Please design the front skin of a robotic hand's palm. It must grip what the hand holds and keep fingers and dirt off the drives. Datum: wrist axis, palm to -x, thumb to -y, z up.

- The frame's front face is at x = -9.5. Three 2.2 mm tapping screws come through it at (y, z) = (-19, 110), (19, 110) and (-10.5, 45), and reach 6.5 mm past it.
- A rear shell meets the cover in the plane x = 0. The seam must stay in line.
- The wrist below is 50 mm across and ends at z = 38.5.
- Four fingers, 15 mm wide, at y = -28.5, -9.5, 9.5 and 28.5, pass the top edge and bend 85 degrees toward the palm. Their knuckles are at x = -3 and, in the same order, z = 141, 144, 141.5 and 137.5.
- The thumb's bearing block, 19.6 x 34.6 mm, stands through the cover at y = -19, z = 75, leaning 15 degrees toward the little finger. On it the thumb swings 75 degrees, from in front of the palm out to the thumb side.
- A cable clip needs a screw point at (-20, -4, 44.3).

The drives inside reach y = -34 and 34; the palm may be 90 mm wide. Yearly need: 1,000.

A double-curved skin with bosses, needed 1,000 times a year, suits injection moulding. PC-ABS is tough enough for knocks at a 1.5 mm wall. The palm comes out 80.7 mm wide, clear of the drives and inside the limit.

The three screws enter 4.4 mm bosses that stand on the frame. Their 1.75 mm pilot holes are 7 mm deep, for 6.5 mm of thread. A fourth boss takes the cable clip.

Along the seam the inside edge is rebated 1.1 mm deep, so that a tongue on the rear shell keeps the two skins in line. The finger gaps leave 0.7 mm on each side of a finger at the seam. The thumb's opening has a rolled-off rim where the skin turns in. It runs on past the block to let the thumb swing. With the thumb in front of the palm, a bare opening leaves about 9.5 mm between the block and the side wall, where a fingertip can touch the thumb's drive. A sill, 1.5 mm thick and moulded in one with the side wall, closes this gap to 2.7 mm, too little for a fingertip, and lies clear of all that swings. It stops there because the drive's rack stands out 2.2 mm beside the block, and the cover must slide back past it while the thumb is fitted.

One need is still missed: dirt gets in through this slot, and above and below the block, where about 5.5 and 8 mm stay open for the arms that carry the thumb, and for its cable. Before the cover is made, the slot needs a brush strip glued to the sill, and the other two need one each, glued inside the rim, through which the arms and the cable pass; a sample must show that the thumb swings past them freely. The model below still lacks the three brush strips.

For grip, wavy grooves 0.45 mm deep cross the palm and leave 1.05 mm of wall. The ball of the thumb stays smooth. Bosses, windows and grooves all have draft.

The part in build123d (millimetres):

```python
"""Palm cover."""

import cmath
import math
from bisect import bisect
from functools import cache
from itertools import accumulate
from build123d import *

DRAFT = 1
CORE_DRAFT = 0.6
PILOT_D, BOSS_D = 1.75, 4.4  # for 2.2 tapping screws
PIN_HEAD_H = 0.9
KNUCKLE_X = -3
FINGERS = {"index": (-28.5, 141, 0), "middle": (-9.5, 144, 16.5), "ring": (9.5, 141.5, 30), "little": (28.5, 137.5, 0)}
FINGER_W = 15
NUT_W = 5.5
BASE_BACK = 10
THUMB_AT, THUMB_LEAN = (-22.5, -19, 75), 15
BLOCK_W = 19.6
FRAME_FRONT = -9.5
CLIP_AT = (-20, -4, 44.3)
PALM_ROWS = [(38.6, 25.4, 25.4, 0, 2, 2, 25.6, 2), (41, 27.6, 27.4, 0, 2.1, 2.1, 27.8, 2.1), (44, 30, 28.7, 0.3, 2.4, 2.2, 28.6, 2.2), (50, 33.4, 29.4, 1.4, 3.3, 2.6, 28.5, 2.5),
             (58, 36.8, 28.5, 3, 4.3, 3.2, 27.6, 3), (68, 39.4, 27, 4.6, 4.5, 3.9, 26.8, 3.6), (78, 40.35, 25.8, 5.9, 4.5, 4.3, 26.2, 3.8),
             (90, 40.2, 24.2, 7.4, 4.5, 4.4, 25.8, 3.9), (98, 40, 22, 8.2, 4.5, 4.4, 25.6, 4), (106, 39.8, 19.7, 4.6, 4.3, 4.4, 25.3, 4.1),
             (114, 39.6, 18.4, 1.6, 4.3, 4.4, 24.7, 4.2), (124, 39.3, 17.8, 0.3, 4.5, 4.5, 23.3, 4.6), (131, 39.1, 17.3, 0, 4.5, 4.5, 21, 5.1), (143, 38.7, 17, 0, 4.5, 4.5, 15.6, 6)]
COVER_WALL = 1.5
LIP_GAP = 0.15
SEAM_GAP = 0.1
DECK_R, DECK_Y, DECK_Z, DECK_EDGE, DECK_FALL = 110, -4, 140.5, 1.4, {-1: 24, 1: 2}
SILL_FACE = -17.5  # clear of all that swings with the thumb
THUMB_OPENING = [(-40, 49), (-29, 51, 3), (SILL_FACE, 56.5, 8), (SILL_FACE, 97.2, 5), (-40, 100)]
THUMB_SILL = [(-45, 56), (-37, 56), (-26.9, 94, 2), (-45, 94)]  # from the side wall toward the thumb's block; its edge lets the drive's rack by
RIM_W, RIM_DROP = 1.6, 0.6  # the skin rolls off into the thumb's opening
LAP_SPAN, LAP_DEPTH = (42, 126), 1.2  # the rear shell's tongue bottoms in a rebate of the palm cover
PALM_SCREWS = [(-19, 110), (19, 110), (-10.5, 45)]
GRIP_WAVE = [(-42, -2), (-36, -0.8), (-28, 1), (-18, 1.8), (-6, 1.2), (8, -0.8), (24, -3), (42, -4.5)]
GRIP_ROWS, HEEL_ROWS = [55.5 + 2 * k for k in range(36)], [43.5, 46, 48.5]
GRIP_W, GRIP_DEPTH, GRIP_END, HEEL_END = 0.9, 0.45, -13.8, -14.5
BALL_OF_THUMB = [(-44, 51), (-44, 100.2), (-28, 103.7), (-18, 104.6), (-5, 103.6, 8), (4, 90, 10), (-7, 52)]  # left smooth, up to a rib above the thumb's opening


def xz(p):
    return p.real, p.imag


def turned(p, degrees):
    return p * cmath.rect(1, math.radians(degrees))


def slope(degrees):
    return math.tan(math.radians(degrees))


def outline(corners, inset=0):
    """A closed wire through corners (u, v) or (u, v, radius), moved inward by inset (one number, or one for each edge)."""
    count = len(corners)
    points = [complex(*c[:2]) for c in corners]
    insets = inset if isinstance(inset, list) else [inset] * count
    ways = [(b - a) / abs(b - a) for a, b in zip(points, points[1:] + points[:1])]
    hand = math.copysign(1, sum((a.conjugate() * b).imag for a, b in zip(points, points[1:] + points[:1])))
    bends = []
    for k, corner in enumerate(corners):
        before, after = ways[k - 1], ways[k]
        angle = cmath.phase(after / before)
        point = points[k] + hand * (insets[k - 1] * after - insets[k] * before) / math.sin(angle)
        radius = max(corner[2] - hand * math.copysign(1, angle) * min(insets[k - 1], insets[k]), 0.2) if corner[2:] else 0
        leg = radius * abs(math.tan(angle / 2))
        crown = point + (after - before) / abs(after - before) * radius * (1 / math.cos(angle / 2) - 1)
        bends.append((point - before * leg, crown, point + after * leg))
    edges = []
    for (start, crown, end), following in zip(bends, bends[1:] + bends[:1]):
        if abs(end - start) > 1e-6:
            edges.append(Edge.make_three_point_arc(xz(start), xz(crown), xz(end)))
        if abs(following[0] - end) > 1e-6:
            edges.append(Edge.make_line(xz(end), xz(following[0])))
    return Wire(edges)


def oblong(u0, u1, v0, v1, *radius):
    return [(u0, v0, *radius), (u1, v0, *radius), (u1, v1, *radius), (u0, v1, *radius)]


def prism(corners, plane, start, end, draft=0, inset=0):
    """The outline drawn out along the plane's normal; it narrows from start to end by the draft."""
    narrow = inset + abs(end - start) * slope(draft)
    if not draft:
        return Solid.extrude(plane.offset(start) * Face(outline(corners, inset)), plane.z_dir * (end - start))
    return Solid.make_loft([plane.offset(start) * outline(corners, inset), plane.offset(end) * outline(corners, narrow)], ruled=True)


def post(diameter, plane, length, draft=DRAFT):
    """A boss or core pin that widens along the plane's normal."""
    return Solid.make_cone(diameter / 2, diameter / 2 + length * slope(draft), length, plane)


def evenly(rows, count):
    """Rows at even steps, on curves that pass through the given ones and never overshoot them."""
    steps = [math.hypot(b[0] - a[0], max(abs(v - u) for u, v in zip(a[1:4], b[1:4]))) for a, b in zip(rows, rows[1:])]
    rates = [[(v - u) / h for u, v in zip(a, b)] for a, b, h in zip(rows, rows[1:], steps)]
    slopes = [rates[0], *([2 * p * q / (p + q) if p * q > 0 else 0 for p, q in zip(a, b)] for a, b in zip(rates, rates[1:])), rates[-1]]
    run, out = [0, *accumulate(steps)], []
    for i in range(count):
        s = i * run[-1] / (count - 1)
        k = min(bisect(run, s), len(steps)) - 1
        t, h = (s - run[k]) / steps[k], steps[k]
        out.append([(1 + 2 * t) * (1 - t) ** 2 * a + t * (1 - t) ** 2 * h * p + t * t * (3 - 2 * t) * b + t * t * (t - 1) * h * q
                    for a, b, p, q in zip(rows[k], rows[k + 1], slopes[k], slopes[k + 1])])
    return out


def arch(half, high, fullness, count, swell=0):
    """Points at even steps on half a superellipse from -half to half, leaning in for draft; swell raises the first side."""
    fine = []
    for k in range(401):
        t, power = k * math.pi / 400, 2 / fullness[k > 200]
        side, rise = -math.copysign(abs(math.cos(t)) ** power, math.cos(t)), math.sin(t) ** power if 0 < k < 400 else 0
        share = min(max((0.35 - side) / 0.9, 0), 1)
        fine.append(complex((half - slope(1.5 * DRAFT) * high * rise) * side, (high + swell * share * share * (3 - 2 * share)) * rise))
    run = [0, *accumulate(abs(b - a) for a, b in zip(fine, fine[1:]))]
    marks = [(bisect(run, s := run[-1] * k / count) - 1, s) for k in range(1, count)]
    return [fine[0], *(fine[i] + (fine[i + 1] - fine[i]) * (s - run[i]) / (run[i + 1] - run[i]) for i, s in marks), fine[-1]]


def arch_edge(points, to_space):
    step, lean = abs(points[1] - points[0]), slope(2 * DRAFT)
    ways = [to_space(step * way) - to_space(0j) for way in (complex(lean, 1), complex(lean, -1))]
    return Edge.make_spline([to_space(p) for p in points], ways, parameters=list(range(len(points))), scale=False)


@cache
def palm(side, inset=0):
    """The skin of the palm (side -1) or of the hand's back (1), under its arched deck. With an inset it is the room inside, open at the seam and the wrist."""
    rows = evenly(PALM_ROWS, 30)
    arches = [arch(r[1], r[2], r[4:6], 20, r[3]) if side < 0 else arch(r[1], r[6], (r[7], r[7]), 20) for r in rows]
    sections = []
    for k, (row, points) in enumerate(zip(rows, arches)):
        low, high = max(k - 1, 0), min(k + 1, len(rows) - 1)
        outward = [-1, *(1j * (b - a) / abs(b - a) for a, b in zip(points, points[2:])), 1]
        flare = [((b - a) / out).real / (rows[high][0] - rows[low][0]) for a, b, out in zip(arches[low], arches[high], outward)]
        drop = 0.2 * inset * (k == 0)
        points = [p - out * (inset * math.hypot(1, f) + drop * f) for p, out, f in zip(points, outward, flare)]
        to_space = lambda p: Vector(side * p.imag, p.real, row[0] - drop)
        rim = [points[-1], points[-1] - (1 + inset) * 1j, points[0] - (1 + inset) * 1j, points[0]]
        sections.append(Wire([arch_edge(points, to_space), *(Edge.make_line(to_space(a), to_space(b)) for a, b in zip(rim, rim[1:]))]))
    fall = math.radians(DECK_FALL[side])
    crown = Plane.YZ.offset(-10 * side) * Pos(DECK_Y, DECK_Z - DECK_R + 10 * math.tan(fall)) * Face(Wire.make_circle(DECK_R - inset / math.cos(fall)))
    skin = (Solid.make_loft(sections) & Solid.extrude(crown, Vector(50 * side, 0, -50 * math.tan(fall)))).solid()
    if inset:
        return skin
    skin = (skin & beside_seam(side)).solid()
    brow = max((edge for edge in skin.edges() if min(edge.start_point().Z, edge.end_point().Z) > PALM_ROWS[-3][0]), key=lambda edge: edge.length)
    return skin.fillet(DECK_EDGE, [brow])


def on_frame(y, z):
    """A place beside the swing axis, as y and z of the hand."""
    return xz(complex(*THUMB_AT[1:]) + turned(complex(y, z), -THUMB_LEAN))


def finger_windows(side):
    """The gaps in a deck for the fingers, and on the hand's back (side 1) also for the rods that drive them."""
    half, reach = (FINGER_W / 2 + 0.7, 20) if side < 0 else (FINGER_W / 2 + PIN_HEAD_H + 0.25, KNUCKLE_X + BASE_BACK + 0.5)
    windows = [prism(oblong(y - half, y + half, z - 12, z + 12, 1.2), Plane.YZ, -side, side * reach, DRAFT) for y, z, _ in FINGERS.values()]
    if side > 0:
        half = NUT_W / 2 + 0.9
        windows += [prism(oblong(y - half, y + half, z - 8, z + 11), Plane.YZ, 0, 16.8, DRAFT) for y, z, _ in FINGERS.values()]
    return windows


@cache
def thumb_opening():
    reach = [(*on_frame(y, z), 6) for y, z in ((-45, -30), (BLOCK_W / 2 + 1, -24), (BLOCK_W / 2 + 1, 22.5), (-45, 24))]
    with BuildPart() as opening:
        add(prism(THUMB_OPENING, Plane.XZ, -10, 50))
        add(prism(reach, Plane.YZ, -41, 0, DRAFT), mode=Mode.INTERSECT)
    return opening.part


def rim_blend(count=40):
    """What is taken off the skin round the thumb's opening; it runs out at both ends, above and below the thumb's block."""
    skin = (palm(-1) - thumb_opening()).faces().sort_by(SortBy.AREA)[-1]
    rim = Wire([edge for edge in skin.inner_wires()[0].edges() if edge.center().Y < THUMB_AT[1]])
    hand = math.copysign(1, (rim @ 0).Z - (rim @ 1).Z)
    sections = []
    for k in range(count + 1):
        at, along = rim @ (k / count), hand * (rim % (k / count))
        out = skin.normal_at(at)
        lift = 3 * RIM_DROP * (2 * k / count - 1) ** 6
        roll = Edge.make_three_point_arc((-2 * RIM_DROP, RIM_W / 2), (-RIM_DROP, 0), (RIM_DROP / 4, -1.4 * RIM_W))
        sections.append(Plane(at + out * lift, out, along) * Wire([roll, *Wire.make_polygon([roll @ 1, (RIM_DROP, RIM_W / 2), roll @ 0], close=False).edges()]))
    return Solid.make_loft(sections)


def grip_groove(z, wave, end):
    sections = []
    for x in (end, -36):
        half = GRIP_W / 2 + (end - x) * slope(CORE_DRAFT)
        low, high = ([Vector(x, y, z + wave * rise + s * half) for y, rise in GRIP_WAVE] for s in (-1, 1))
        sections.append(Wire([Edge.make_spline(low), Edge.make_line(low[-1], high[-1]), Edge.make_spline(high[::-1]), Edge.make_line(high[0], low[0])]))
    return Solid.make_loft(sections, ruled=True)


def beside_seam(side):
    return prism(oblong(-60, 60, 20, 160), Plane.YZ, side * SEAM_GAP, side * 50)


def lap(side, inset, play=0):
    """What lies inside a cover's skin along the seam."""
    return palm(side, inset) & prism(oblong(-50, 50, *LAP_SPAN), Plane.YZ, 2 * SEAM_GAP, -LAP_DEPTH, DRAFT, -play)


seats = [Plane(place, z_dir=(-1, 0, 0)) for place in (*((FRAME_FRONT, y, z) for y, z in PALM_SCREWS), CLIP_AT)]
with BuildPart() as grip:
    add([grip_groove(z, 1, GRIP_END) for z in GRIP_ROWS] + [grip_groove(z, 0.3, HEEL_END) for z in HEEL_ROWS])
    add(prism(BALL_OF_THUMB, Plane.YZ, -10, -40, DRAFT), mode=Mode.SUBTRACT)
    add(palm(-1, GRIP_DEPTH), mode=Mode.SUBTRACT)
with BuildPart() as room:
    add(palm(-1, COVER_WALL))
    add([post(BOSS_D, seat, 25, CORE_DRAFT) for seat in seats], mode=Mode.SUBTRACT)
    add(prism(THUMB_SILL, Plane.YZ, SILL_FACE + COVER_WALL, SILL_FACE - 1, DRAFT), mode=Mode.SUBTRACT)  # the thumb's opening trims the sill's face
with BuildPart() as cover:
    add(palm(-1))
    add(room.part, mode=Mode.SUBTRACT)
    add([post(PILOT_D, seat, 7, -CORE_DRAFT) for seat in seats], mode=Mode.SUBTRACT)
    add(thumb_opening(), mode=Mode.SUBTRACT)
    add(rim_blend(), mode=Mode.SUBTRACT)
    add(lap(-1, (COVER_WALL - LIP_GAP) / 2, 2 * LIP_GAP), mode=Mode.SUBTRACT)
    add(finger_windows(-1), mode=Mode.SUBTRACT)
    add(grip.part, mode=Mode.SUBTRACT)

result = cover.part
```
